- Heights from the motor's front joint face, rear negative.
- The shaft carries a rotor core, drives a gear wheel in front and holds a brake hub behind. Torque: 0.205 N m; up to 1450 r/min, both ways.
- Core: 14 mm bore, from -56 to -24 mm, pressed on from the front to a stop.
- Bearings: 10 x 30 x 9 mm, from -80 and from -14.5 mm. The front one goes on over the gear end.
- Wheel: 44 teeth, normal module 0.6, 20° left-hand helix, profile shift -0.4, from 7.8 to 13.8 mm, axis 17.56 mm away, ratio 4:1.
- Brake hub: 8 mm bore, from -108 to -119 mm; set screws at -115 mm, at 0 and 90°. An M5 nut behind it sets its position against 38 N.
- Oil reaches the front end. The motor's front shield has a 10.3 mm hole round the shaft, from -4 to -0.5 mm: a gap seal, which needs a 10 mm shaft through it and a shoulder just in front that flings the oil off.
- 5,000 a year.

The pinion has 11 teeth and is cut into the shaft, since at a root of 6 mm it has no room for a bore. Over its tips it is 8.7 mm, so the front bearing passes over it. A 5.8 mm neck behind the teeth, just under their root, lets the hob run out. With about 62 N acting 10.7 mm in front of the shoulder, the neck sees about 35 MPa.

A 17 mm collar stops the core at -56 mm and the rear bearing at -71 mm. The core's seat is 14.02 mm, and the shaft ahead of it is 13.7 mm, so the core slides up freely before it grips. A plain seat alone might not hold the core, since the spread of a punched bore and a turned seat can use up its 0.02 mm of press. So the seat has a straight knurl from -50 to -30 mm, 20 mm long and raised to 14.1 mm, over which the core is pressed cold. The plain seat in front of the knurl guides the core onto it.

The 8 mm tail has two flats for the set screws, which carry the brake's torque. An M5 stud behind it takes the nut, which carries the 38 N.

16MnCr5 allows the pinion to be carburised. Tail and bearing seats are ground between centres.

The part in CadQuery (millimetres):

```python
"""Motor shaft."""

from math import acos, atan2, cos, degrees, hypot, pi, radians, sin, tan
import cadquery as cq

LEAD_IN = 0.4


class Gear:
    def __init__(self, module, teeth, shift, helix):
        self.module = module
        self.teeth = teeth
        self.shift = shift
        self.helix = helix

    @property
    def pitch_r(self):
        return self.module * self.teeth / cos(radians(self.helix)) / 2

    @property
    def tip_r(self):
        return self.pitch_r + self.module * (1 + self.shift)

    @property
    def root_r(self):
        return self.pitch_r - self.module * (1.25 - self.shift)

    @property
    def twist(self):
        """Degrees that a tooth turns in one millimetre of face."""
        return degrees(tan(radians(self.helix)) / self.pitch_r)


PRESSURE_ANGLE = 20
BACKLASH = 0.08  # times the module, on each gear
MOTOR_PINION = Gear(0.6, 11, 0.4, 20)
RELIEF_W, RELIEF_DEPTH = 0.9, 0.2  # grinding reliefs
MOTOR_BEARING = (10, 30, 9, 16.4)  # 6200
MOTOR_WAVE = (29.6, 24.7, 0.4, 1.5)  # wave washers: outside, inside, strip, working height
BODY_L = 83
REAR_WALL = 3
REAR_BEARING_Z = REAR_WALL - BODY_L
FRONT_SEAT_Z = -4
FRONT_BEARING_Z = FRONT_SEAT_Z - MOTOR_WAVE[3] - MOTOR_BEARING[2]
SHEET_T, SHEETS, STACK_Z = 0.5, 64, -56
STACK_L = SHEET_T * SHEETS
ROTOR_BORE = 14
ROTOR_PRESS = 0.02
ROTOR_SHOULDER_D = 17
KNURL_D, KNURL_L, KNURL_DEPTH, KNURL_RIDGES = 14.1, 20, 0.2, 44  # straight, 1 mm pitch; the core is pressed cold over it
KNURL_Z = STACK_Z + (STACK_L - KNURL_L) / 2
PINION_TIP_Z, PINION_L = 13.5, 6
NECK_D, NECK_L = 5.8, 7.5  # lets the hob run out
TAIL_D, TAIL_Z, TAIL_FLAT, TAIL_FLAT_L = 8, -118, 0.6, 8
STUD_D, STUD_L, STUD_RELIEF_D, STUD_RELIEF_W = 5, 9.5, 3.8, 2  # M5 for the brake's gap nut
TAIL_END_Z = TAIL_Z - STUD_L
SET_SCREW_ANGLES = (0, 90)


def slope(angle):
    return tan(radians(angle))


def polar(r, angle):
    return r * cos(radians(angle)), r * sin(radians(angle))


def turned(*points):
    """A section of (radius, height) points, revolved about Z."""
    return cq.Workplane("XZ").polyline(points).close().revolve(360, (0, 0, 0), (0, 1, 0))


def shaft_outline(start, steps, edge=LEAD_IN):
    """Outline of a stepped shaft, (diameter, upper end) for each step, with all outer corners chamfered."""
    points, low = [], start
    for k, (d, high) in enumerate(steps):
        r = d / 2
        below = min(edge, r - (steps[k - 1][0] / 2 if k else 0))
        above = min(edge, r - (steps[k + 1][0] / 2 if k + 1 < len(steps) else 0))
        points += [(r - below, low), (r, low + below)] if below > 0 else [(r, low)]
        points += [(r, high - above), (r - above, high)] if above > 0 else [(r, high)]
        low = high
    return [p for p, q in zip(points, [None] + points) if q is None or hypot(p[0] - q[0], p[1] - q[1]) > 1e-6]


def shaft(start, steps, reliefs):
    """A turned shaft; reliefs are (seat diameter, shoulder, the way to the seat)."""
    blank = turned((0, start), *shaft_outline(start, steps), (0, steps[-1][1]))
    for d, z, way in reliefs:
        floor, far = d / 2 - RELIEF_DEPTH, z + way * RELIEF_W
        blank = blank.cut(turned((floor, z), (d, z), (d, far), (floor, far)))
    return blank


def tooth_spaces(gear, z0, z1):
    """What the hob takes away between z0 and z1. At z0 a tooth points along +X."""
    pressure = atan2(slope(PRESSURE_ANGLE), cos(radians(gear.helix)))
    base_r = gear.pitch_r * cos(pressure)
    thick = (pi / 2 + 2 * gear.shift * slope(PRESSURE_ANGLE) - BACKLASH) / gear.teeth
    involute = lambda a: tan(a) - a
    half = lambda r: degrees(thick + involute(pressure) - involute(acos(min(base_r / r, 1))))
    step, blend = 360 / gear.teeth, 0.25 * gear.module
    foot, over = gear.root_r + blend, gear.tip_r + 0.05
    middle = (foot + over) / 2
    run = half(foot) + degrees(0.7 * blend / gear.root_r)

    spaces = (
        cq.Workplane("XY", origin=(0, 0, z0))
        .circle(gear.tip_r + 1)
        .moveTo(*polar(foot, -half(foot)))
    )
    for a in (k * step for k in range(gear.teeth)):
        spaces = (
            spaces
            .threePointArc(polar(middle, a - half(middle)), polar(over, a - half(over)))
            .lineTo(*polar(over, a + half(over)))
            .threePointArc(polar(middle, a + half(middle)), polar(foot, a + half(foot)))
            .lineTo(*polar(gear.root_r, a + run))
            .lineTo(*polar(gear.root_r, a + step - run))
            .lineTo(*polar(foot, a + step - half(foot)))
        )
    return spaces.close().twistExtrude(z1 - z0, gear.twist * (z1 - z0))


REAR_SHOULDER = REAR_BEARING_Z + MOTOR_BEARING[2]
MOTOR_PINION_Z = (PINION_TIP_Z - PINION_L, PINION_TIP_Z)
MOTOR_STEPS = [(STUD_D, TAIL_Z), (TAIL_D - 0.02, REAR_BEARING_Z - 0.5), (MOTOR_BEARING[0], REAR_SHOULDER), (ROTOR_SHOULDER_D, STACK_Z), (ROTOR_BORE + ROTOR_PRESS, KNURL_Z),
               (KNURL_D, KNURL_Z + KNURL_L), (ROTOR_BORE + ROTOR_PRESS, STACK_Z + STACK_L + 1),
               (ROTOR_BORE - 0.3, FRONT_BEARING_Z), (MOTOR_BEARING[0], MOTOR_PINION_Z[0] - NECK_L), (NECK_D, MOTOR_PINION_Z[0]), (2 * MOTOR_PINION.tip_r, PINION_TIP_Z)]
MOTOR_RELIEFS = [(MOTOR_BEARING[0], REAR_SHOULDER, -1), (MOTOR_BEARING[0], FRONT_BEARING_Z, 1), (ROTOR_BORE + ROTOR_PRESS, STACK_Z, 1)]


def make_motor_shaft():
    pinion = shaft(TAIL_END_Z, MOTOR_STEPS, MOTOR_RELIEFS)
    pinion = pinion.cut(tooth_spaces(MOTOR_PINION, *MOTOR_PINION_Z))

    # the knurl's grooves, 90 degrees wide
    grooves = (
        cq.Sketch()
        .parray(KNURL_D / 2, 0, 360, KNURL_RIDGES)
        .polygon([(-KNURL_DEPTH, 0), (KNURL_DEPTH, -2 * KNURL_DEPTH), (KNURL_DEPTH, 2 * KNURL_DEPTH), (-KNURL_DEPTH, 0)])
    )
    pinion = pinion.cut(cq.Workplane("XY", origin=(0, 0, KNURL_Z)).placeSketch(grooves).extrude(KNURL_L))

    # the thread's relief
    pinion = pinion.cut(make_ring(STUD_RELIEF_D, TAIL_D, STUD_RELIEF_W).translate((0, 0, TAIL_Z - STUD_RELIEF_W)))

    # flats for the brake hub's set screws
    flat = (
        cq.Workplane("XY")
        .box(TAIL_D, TAIL_D, TAIL_FLAT_L, centered=(False, True, False))
        .translate((TAIL_D / 2 - TAIL_FLAT, 0, TAIL_Z))
    )
    for a in SET_SCREW_ANGLES:
        pinion = pinion.cut(flat.rotate((0, 0, 0), (0, 0, 1), a))
    return pinion


def make_ring(bore, outside, height):
    return cq.Workplane("XY").circle(outside / 2).circle(bore / 2).extrude(height)


result = make_motor_shaft()
```
